A laboratory instrument has a closed film with eight raised keys over flat-topped switches, and this part fills one key so that a push anywhere on it reaches the switch. The key's hollow is 14.8 mm square at its mouth, in the plane of the film's underside, and narrows to 14.1 mm square at its ceiling 0.6 mm above; the switch's top lies in the plane of the underside. At rest at least 0.2 mm must stay free over the switch. It is dry in there, at 15 to 35 °C, fingers press with some 5 N, and 12,000 are needed a year.

The hollow is 0.6 mm high and the switch must stay free, so the pad can use only part of that height. I choose 0.3 mm, which leaves 0.3 mm of travel before the switch is touched.

Chloroprene rubber sheet follows the film when it is pressed at a corner and makes no click of its own against the switch. The pad is a plain 13.6 mm square with 1.5 mm corners. That leaves 0.25 mm a side at the ceiling, where it is glued, so the hollow itself centres it well enough for a fingertip. With no step or hole in it, it can be cut from sheet on a steel-rule die, the cheapest way to 12,000 a year.

That die sets the pad's width, for it holds thin rubber only to some ±0.25 mm. A 14 mm square would fill the ceiling better, but some would come out at 14.25 mm, 0.15 mm wider than the ceiling; such a pad catches on the sloping walls some 0.13 mm below it, and leaves 0.17 mm free over the switch instead of 0.2 mm. At 13.6 mm the largest pad is 13.85 mm and lies flat on the ceiling.

The model, in build123d:

```python
"""Key pad. Fills a raised key, and passes the finger's push to the switch."""

from build123d import *

KEY_PAD = 13.6  # cut to +-0.25, the largest still lies flat on the hollow's 14.1 mm ceiling
KEY_R = 1.5
KEY_PAD_T = 0.3


def rounded(corners):
    """A polygon from (u, v) or (u, v, corner radius)."""
    with BuildSketch() as sketch:
        Polygon(*[c[:2] for c in corners], align=None)
        for u, v, r in (c for c in corners if len(c) > 2):
            fillet(sketch.vertices().sort_by_distance((u, v, 0))[0], r)
    face = sketch.face()
    return face if face.normal_at().Z > 0 else -face


def span(u0, u1, v0, v1, r=0):
    """A rectangle between two u and two v."""
    return rounded([(u, v, r) if r else (u, v) for u, v in ((u0, v0), (u1, v0), (u1, v1), (u0, v1))])


def pad(face, plane, start, end, taper=0, mode=Mode.ADD):
    """Extrudes a face, sketched on a plane, between two heights over that plane."""
    with BuildSketch(plane.offset(start), mode=Mode.PRIVATE) as sketch:
        add(face)
    return extrude(sketch.sketch, amount=end - start, taper=taper, mode=mode)


def centred(centre, size, r=0, grow=0):
    (u, v), (a, b) = centre, (size[0] / 2 + grow, size[1] / 2 + grow)
    return span(u - a, u + a, v - b, v + b, r)


with BuildPart() as key:
    pad(centred((0, 0), (KEY_PAD, KEY_PAD), KEY_R), Plane.XY, 0, KEY_PAD_T)

result = key.part
```
